Inside a motor's terminal box, three cable sockets need a firm seat so that the box can be plugged on. Positions: x across from the motor's axis, y up from it, z rearward from the mounting face.

The foot rests on a flat on the motor's body at y 48.2, 17.6 wide, z 132.5–144.5, with M3 threads at x ±4, z 136.5. The sockets snap in from below against a panel about 1.5 thick whose underside is at y 60. They are centred on z 155 at x -21, -11 and 17.5, and need openings 10 long in z and 10.2, 4.2 and 16.2 wide.

Beside the flat the body is round, radius 49, with cable grommets rising to radius 50.5. An M4 earth screw at x 0, z 158 must stay reachable from above with a key. The box leaves x ±30.5 and z 132.3–163.5. The load is a hand pushing plugs home. Dry inside; 3,000 a year.

Sheet is the obvious stock, since the sockets want a panel about 1.5 thick. Galvanised DX51D of 1.52 is laser-cut and bent twice into a step; no tool has to be bought.

The foot is 17 wide and sits on the flat under two M3 screws. A riser lifts the table 11.8 mm to the sockets' height. Above y 52.5 the sheet widens to 58, so the wide part passes over the round body and the grommets. It stays 1.5 mm inside the box at each side.

The three openings are cut to the sockets' sizes, with bars of at least 2.8 mm between and beside them and 2.5 mm behind. In the middle a slot 10 wide, open to the rear, lets a key down to the earth screw.

The model, in FreeCAD:

```python
"""Socket bracket."""

import FreeCAD as App
import Part
from FreeCAD import Vector
from math import sqrt

CLEARANCE = {2.5: 2.9, 3: 3.4, 4: 4.5, 5: 5.5}
BRACKET_T, BRACKET_W, BRACKET_FOOT_W, BRACKET_GAP = 1.52, 58, 17, 10  # the gap lets a key reach the earth screw
BRACKET_Y, BRACKET_WING_Y, BRACKET_TABLE_Y = 48.2, 52.5, 60
BRACKET_Z, BRACKET_RISER_Z, BRACKET_END_Z = 133, 143.5, 162.5
BRACKET_SCREWS = [(x, BRACKET_Y, 136.5) for x in (-4, 4)]
LEAD_SOCKETS = {"Stator": (6, -21), "Brake": (2, -11), "Feedback": (10, 17.5)}  # ways, x
LEAD_PITCH = 3
LEAD_SOCKET_Z = 155
LEAD_WINDOW_L = 10


def outline(points, x):
    """A closed outline of square corners (z, y) at x; a third number rounds that corner."""
    corners = [Vector(x, p[1], p[0]) for p in points]
    starts, ends, middles = [], [], []
    for i, (z, y, *corner) in enumerate(points):
        here = corners[i]
        radius = corner[0] if corner else 0
        back = (corners[i - 1] - here).normalize() * radius
        ahead = (corners[(i + 1) % len(corners)] - here).normalize() * radius
        starts.append(here + back)
        ends.append(here + ahead)
        middles.append(here + (back + ahead) * (1 - 1 / sqrt(2)))
    edges = []
    for i, point in enumerate(points):
        edges.append(Part.LineSegment(ends[i - 1], starts[i]).toShape())
        if len(point) > 2:
            edges.append(Part.Arc(starts[i], middles[i], ends[i]).toShape())
    return Part.Face(Part.Wire(edges))


def lead_socket_width(ways):
    return ways / 2 * LEAD_PITCH + 1


BRACKET_WINDOWS = [(x, lead_socket_width(ways) + 0.2) for ways, x in LEAD_SOCKETS.values()]  # middle, width
BRACKET_GAP_Z = LEAD_SOCKET_Z - LEAD_WINDOW_L / 2

t, top = BRACKET_T, BRACKET_TABLE_Y + BRACKET_T
profile = [
    (BRACKET_Z, BRACKET_Y), (BRACKET_RISER_Z + t, BRACKET_Y, 2 * t), (BRACKET_RISER_Z + t, BRACKET_TABLE_Y, t), (BRACKET_END_Z, BRACKET_TABLE_Y),
    (BRACKET_END_Z, top), (BRACKET_RISER_Z, top, 2 * t), (BRACKET_RISER_Z, BRACKET_Y + t, t), (BRACKET_Z, BRACKET_Y + t),
]
bracket = outline(profile, -BRACKET_W / 2).extrude(Vector(BRACKET_W, 0, 0))

# beside the foot
for side in (-1, 1):
    middle = side * (BRACKET_FOOT_W + BRACKET_W) / 2
    corner = Vector(middle - BRACKET_W / 2, BRACKET_WING_Y - BRACKET_W, BRACKET_Z - 1)
    bracket = bracket.cut(Part.makeBox(BRACKET_W, BRACKET_W, BRACKET_END_Z - BRACKET_Z + 2, corner))

# key gap and socket windows
openings = [(0, BRACKET_GAP, 2 * LEAD_WINDOW_L)] + [(x, width, LEAD_WINDOW_L) for x, width in BRACKET_WINDOWS]
for x, width, length in openings:
    corner = Vector(x - width / 2, BRACKET_TABLE_Y - 1, BRACKET_GAP_Z)
    bracket = bracket.cut(Part.makeBox(width, t + 2, length, corner))

# screw holes
for x, y, z in BRACKET_SCREWS:
    bracket = bracket.cut(Part.makeCylinder(CLEARANCE[3] / 2, t + 2, Vector(x, y - 1, z), Vector(0, 1, 0)))

result = bracket
Part.show(result)
```
